Behind this hatch, in a robot's right side, lies a battery that crews change outdoors. Coordinates in mm: x forward, y outward from the middle plane, z up from the ground.

- Close the side from the skirt's end at x = 49 to the rear wall, which ends at y = 199.5 with its rear face at x = -197.
- Fit between the floor at z = 34 and the deck at z = 97. The deck's edge is at y = 296, cut off from (-40, 296) to (-199, 200). The floor's edge is at y = 296 too, but cut off from (-70, 296) to (-197, 212).
- Come off without lifting the deck, which has holes for M4 screws at (-20, 277) and (-165, 209).
- Hold the 1.4 kg battery home. It is 112 wide, centred at x = -30, and ends at y = 262 and z = 96. A foam pad 8 x 40 x 4 is available, to be squeezed by about a third.
- Clear the pull strap: x -73 to -57, out to y = 278, z 50 to 80.
- Clear the frame, which stands from floor to deck: a rib at x 27 to 39, out to y = 288.35, and a post at x 42 to 52, out to y = 287.8.
- 25 a year.

The hatch has to be wall, corner, battery stop and screw seat at once. Milled from 6061 plate in two holdings it is one piece; bent sheet would need the stop and the threads added.

The side wall is 7 mm thick, with its inner face at y = 289, 0.65 mm outside the frame's rib. The strap has 11 mm there, and 6 mm at the slanted corner. An 8 mm rib at x = -20 reaches in to y = 264.8. That leaves 2.8 mm for the 4 mm pad, which presses the battery home. The same rib takes the front screw, in a thread 9 mm deep. At the rear a lug under the deck takes the other, in 11 mm of thread.

Below z = 90 the corner runs from (-70, 296) to (-197, 212). Above that it steps in to follow the deck's cut-off edge, and clears the battery's corner by 1.3 mm.

The bottom stays 0.8 mm off the floor and the front edge 4 mm off the skirt, so that the hatch slides out freely after painting.

CAD program (CadQuery, mm):

```python
"""Right hatch. Here y points to the robot's left, so the hatch lies at negative y: the brief's y with its sign changed."""

import cadquery as cq

PITCH = {4: 0.7}
DECK_Z = 100
BELLY_Z = 31
SHEET = 3.04
UNDER_Z, FLOOR_Z = DECK_Z - SHEET, BELLY_Z + SHEET
LOBE_Y = 213
TAIL_X = -197
LOBE_R = 83
SIDE_Y = LOBE_Y + LOBE_R
SEAM_X, SEAM = 49, 4
CORNER_X, CORNER_Y = -40, 200  # the deck's cut-off rear corners
LEDGE_X, LEDGE_Y, LEDGE_Z, LEDGE_T = -70, 212, 90, 4
HATCH_T, HATCH_RIB_X = 7, -20
HATCH_SCREWS = [(HATCH_RIB_X, 277), (-165, 209)]  # through the deck, into the hatch's rib and lug
HATCH_PLAY, PAD, PAD_SQUEEZE = 0.8, (8, 40, 4), 0.3  # the foam pad on the rib
BATTERY = (112, 127, 62)
BATTERY_Y = 135


def prism(points, low, high):
    """An upright prism on a closed outline; a third number rounds that corner."""
    body = (
        cq.Workplane("XY", origin=(0, 0, low))
        .polyline([p[:2] for p in points])
        .close()
        .extrude(high - low)
    )
    for x, y, radius in (p for p in points if len(p) > 2):
        corner = cq.selectors.NearestToPointSelector((x, y, (low + high) / 2))
        body = body.edges("|Z").edges(corner).fillet(radius)
    return body


PAD_Y = BATTERY_Y + BATTERY[1] + PAD[2] * (1 - PAD_SQUEEZE)


def make_left_hatch():
    """Closes the battery bay and forms the rear corner; the pad on its rib holds the battery home."""
    front, inner, rib = SEAM_X - SEAM, SIDE_Y - HATCH_T, PAD[0] / 2
    end = [(TAIL_X, CORNER_Y), (TAIL_X + HATCH_T, CORNER_Y)]
    side = [
        (HATCH_RIB_X - rib, inner, 8.5),
        (HATCH_RIB_X - rib, PAD_Y),
        (HATCH_RIB_X + rib, PAD_Y),
        (HATCH_RIB_X + rib, inner, 8.5),
        (front, inner),
        (front, SIDE_Y),
    ]
    ledge = [(LEDGE_X, SIDE_Y), (TAIL_X, LEDGE_Y)]
    riser = [(-155, CORNER_Y, 6), (-148, 226, 10), (CORNER_X - 4, inner, 10)]

    wall = prism(
        [*end, (TAIL_X + HATCH_T, LEDGE_Y - 3.8, 9), (LEDGE_X + 2, inner, 10), *side, *ledge],
        FLOOR_Z + HATCH_PLAY,
        LEDGE_Z - LEDGE_T,
    )
    shelf = prism([end[0], *riser, *side, *ledge], LEDGE_Z - LEDGE_T, LEDGE_Z)
    top = prism(
        [end[0], *riser, *side, (CORNER_X, SIDE_Y), (TAIL_X, CORNER_Y + 1.5)],
        LEDGE_Z,
        UNDER_Z,
    )

    # A blind thread, with its core hole three pitches deeper, and a plain hole through the lug
    return (
        wall.union(shelf)
        .union(top)
        .copyWorkplane(cq.Workplane("XY", origin=(0, 0, UNDER_Z)))
        .pushPoints(HATCH_SCREWS[:1])
        .hole(4, 9)
        .pushPoints(HATCH_SCREWS[:1])
        .hole(4 - PITCH[4], 9 + 3 * PITCH[4])
        .pushPoints(HATCH_SCREWS[1:])
        .hole(4, UNDER_Z - LEDGE_Z + LEDGE_T)
    )


def make_right_hatch():
    return make_left_hatch().mirror("XZ")


result = make_right_hatch()
```
